Three servos tilt and lift a model helicopter's swashplate through its non-turning ring, which is the part wanted. The datum is the tilt centre on the mast's axis. A 15 x 21 x 4 mm ball bearing, between 5 and 9 mm below that centre, joins it to the turning ring inside, and the servos pull as well as push.

The servo links end on three balls, 120° apart at 34 mm radius and level with the centre. Each ball stands on an 8 mm pin held by a long M2 screw, so the pins' inner ends lie at 22.9 mm radius. Each link can push with 12.3 N. The turning ring's link screws sweep out to 18.4 mm radius at centre height, with link eyes hanging 3.4 mm below it. A guide plate stands 25.5 mm behind the axis. Make 800 a year.

The balls must be level with the tilt centre while the bearing sits below it, and the turning links sweep the space between. That calls for a dish: a low seat for the bearing, a floor that slopes up, and an upright rim at the balls.

It is turned from 6061 bar in that section, then milled until only three arms, 4.4 mm wide, are left of the floor and rim. The rim starts at 19.4 mm, 1 mm outside the sweeping screws, and the arms end at 22.9 mm for the pins. The M2 threads run radially through the rim.

Where its root fillets end, an arm is 2.6 mm thick and 19 mm from the ball. The stress there is 12.3 × 19 / (4.4 × 2.6² / 6) = 47 MPa, low for 6061. The bearing seat is 0.03 mm over size for retaining compound, as the bearing is pulled both ways. A lip underneath stops it.

The model, in FreeCAD:

```python
"""Fixed swash ring."""

from math import cos, radians, sin, sqrt

import FreeCAD as App
import Part
from FreeCAD import Vector

LEAD = 0.3
BOND = 0.03
swash_arm = 22.9
swash_bearing_z = -9
SWASH_RACE_D = 21  # ball bearing 6702ZZ 15x21x4


def polar(radius, angle):
    return radius * cos(radians(angle)), radius * sin(radians(angle))


def through(face, reach=60):
    return face.translated(Vector(0, 0, -reach)).extrude(Vector(0, 0, 2 * reach))


def turn(section):
    """Revolves a half section (radius, z) about Z."""
    # Drawn on the -X side, so the seam falls between the arms
    points = [Vector(-r, 0, z) for r, z in section]
    face = Part.Face(Part.makePolygon(points + points[:1]))
    return face.revolve(Vector(0, 0, 0), Vector(0, 0, 1), 360)


def tapped(d, at, along, depth):
    return Part.makeCylinder(d / 2, depth, Vector(*at), Vector(*along))


swash_seat_r = (SWASH_RACE_D + BOND) / 2
swash_ring_section = [
    (9.8, -10.6), (12.6, -10.6), (12.6, -8.2), (16.5, -8.2),
    (23.2, -3.2), (23.2, 2.4), (19.4, 2.4), (19.4, -2.6),
    (15.4, -5.6), (swash_seat_r + LEAD, -5.6), (swash_seat_r, -5.6 - LEAD),
    (swash_seat_r, swash_bearing_z), (9.8, swash_bearing_z),
]
swash_angles = (0, 120, 240)
swash_ring_holes = [tapped(2, (*polar(swash_arm, a), 0), (*polar(-1, a), 0), 3.6) for a in swash_angles]


def star(d, reach, width, angles, blend):
    """A disc with straight, evenly spaced arms."""
    r, half = d / 2, width / 2
    # Blend between the disc and the upper side of an arm along +X
    y = half + blend
    x = sqrt((r + blend) ** 2 - y ** 2)
    centre = Vector(x, y, 0)
    on_disc = centre * (r / (r + blend))
    on_arm = Vector(x, half, 0)
    crown = centre - (centre * (1 / (r + blend)) + Vector(0, 1, 0)).normalize() * blend
    tip = Vector(reach, half, 0)

    def below(v):
        return Vector(v.x, -v.y, 0)

    step = 360 / len(angles)
    edges = []
    for angle in angles:
        def at(v, extra=0):
            return App.Rotation(Vector(0, 0, 1), angle + extra).multVec(v)

        edges += [
            Part.Arc(at(below(on_disc)), at(below(crown)), at(below(on_arm))).toShape(),
            Part.LineSegment(at(below(on_arm)), at(below(tip))).toShape(),
            Part.LineSegment(at(below(tip)), at(tip)).toShape(),
            Part.LineSegment(at(tip), at(on_arm)).toShape(),
            Part.Arc(at(on_arm), at(crown), at(on_disc)).toShape(),
            Part.Arc(at(on_disc), at(Vector(r, 0, 0), step / 2), at(below(on_disc), step)).toShape(),
        ]
    return Part.Face(Part.Wire(edges))


ring = turn(swash_ring_section)
ring = ring.common(through(star(25.4, swash_arm, 4.4, swash_angles, 3.2)))
for hole in swash_ring_holes:
    ring = ring.cut(hole)

result = ring.removeSplitter()
Part.show(result)
```
